This is the grip on the loose lid of a laboratory chiller's cold bath. Someone takes it between or under the fingers, perhaps with wet gloves, and lifts straight up; lid and grip together weigh about 0.7 N.

It stands on a flat in the middle of the lid, 90 mm long and 26 mm wide. Two 2.2 mm tapping screws come up through the lid, 77.5 mm apart on the flat's long centreline, and rise 7 mm above it. No screw may show from above.

The lid gets as cold as the bath, -20 °C at the lowest, and sweats. Glycol, mild detergent and 70 % ethanol all reach the grip. Plan for 2,000 pieces a year.

The load is tiny, so fingers and screws decide the shape. It is an arch 82 mm long, 16 mm wide and 27.5 mm high. The opening under it is 73 × 23 mm, enough for fingers to reach beneath without touching the cold lid.

Polypropylene bears glycol, detergent and ethanol and takes tapping screws. It must be an impact copolymer that stays tough at -20 °C: plain homopolymer turns brittle near 0 °C and could crack at the screws if a cold lid is dropped. The piece is injection moulded, with 1° of draft to each side of its middle plane.

The legs are 4.5 mm thick and stand centrally over the screws. Each has a blind hole of 1.7 mm, 8 mm deep: the screw cuts its own thread over 7 mm and has 1 mm to spare at its tip. About 1.4 mm of plastic remains on the thin sides of the hole, and nothing shows from above.

A pad raised by 0.5 mm lies on top of the grip, which is 4.5 mm thick there, as thick as the legs. The edges of both side faces are rounded to 1.2 mm for the hand.

CAD program (FreeCAD, mm):

```python
"""Handle."""

import math

import FreeCAD as App
import Part
from FreeCAD import Vector

BOTH = (-1, 1)
HANDLE_L, HANDLE_H, HANDLE_W, HANDLE_T = 82, 27, 16, 4.5
PILOT, HANDLE_PILOT = 1.7, 8  # for 2.2 tapping screws
HANDLE_FEET = [(s * (HANDLE_L - HANDLE_T) / 2, 0) for s in BOTH]
TAPER = math.tan(math.radians(1))


def rounded_rectangle(length, height, radius, y, inset):
    """A rounded rectangle about the y axis, with its outline moved in by inset."""
    cx, cz = length / 2 - radius, height / 2 - radius
    r = radius - inset
    points = []
    for i, (x, z) in enumerate([(cx, cz), (-cx, cz), (-cx, -cz), (cx, -cz)]):
        for angle in (90 * i, 90 * i + 45, 90 * i + 90):
            a = math.radians(angle)
            points.append(Vector(x + r * math.cos(a), y, z + r * math.sin(a)))
    edges = []
    for i in range(0, 12, 3):
        edges.append(Part.Arc(points[i], points[i + 1], points[i + 2]).toShape())
        edges.append(Part.LineSegment(points[i + 2], points[(i + 3) % 12]).toShape())
    return Part.Wire(edges)


def trapezoid(width, height, angle, z, y, inset):
    """A trapezoid standing on height z, with its outline moved in by inset."""
    a = math.radians(angle)
    low, high = inset, height - inset
    x_low, x_high = [width / 2 - h / math.tan(a) - inset / math.sin(a) for h in (low, high)]
    return Part.makePolygon([
        Vector(-x_low, y, z + low),
        Vector(x_low, y, z + low),
        Vector(x_high, y, z + high),
        Vector(-x_high, y, z + high),
        Vector(-x_low, y, z + low),
    ])


# both sides taper from the middle plane to the ends
stations = (-HANDLE_W / 2, 0, HANDLE_W / 2)
outer = Part.makeLoft(
    [rounded_rectangle(HANDLE_L, 2 * HANDLE_H, 12, y, abs(y) * TAPER) for y in stations],
    True, True)
inner = Part.makeLoft(
    [rounded_rectangle(HANDLE_L - 2 * HANDLE_T, 2 * (HANDLE_H - HANDLE_T + 0.5), 8,
                       y, -abs(y) * TAPER) for y in stations],
    True, True)
handle = outer.cut(inner)

ends = [e for e in handle.Edges if abs(abs(e.CenterOfMass.y) - HANDLE_W / 2) < 1e-3]
handle = handle.makeFillet(1.2, ends)

# raised pad on the grip
pad_w = HANDLE_W / 2 - 2
pad = Part.makeLoft(
    [trapezoid(50, 2, 20, HANDLE_H - 1.5, y, abs(y) * TAPER) for y in (-pad_w, 0, pad_w)],
    True, True)
handle = handle.fuse(pad).removeSplitter()

handle = handle.cut(Part.makeBox(2 * HANDLE_L, 2 * HANDLE_W, 2 * HANDLE_H,
                                 Vector(-HANDLE_L, -HANDLE_W, -2 * HANDLE_H)))
for x, y in HANDLE_FEET:
    handle = handle.cut(Part.makeCylinder(PILOT / 2, HANDLE_PILOT, Vector(x, y, 0)))

result = handle
Part.show(result)
```
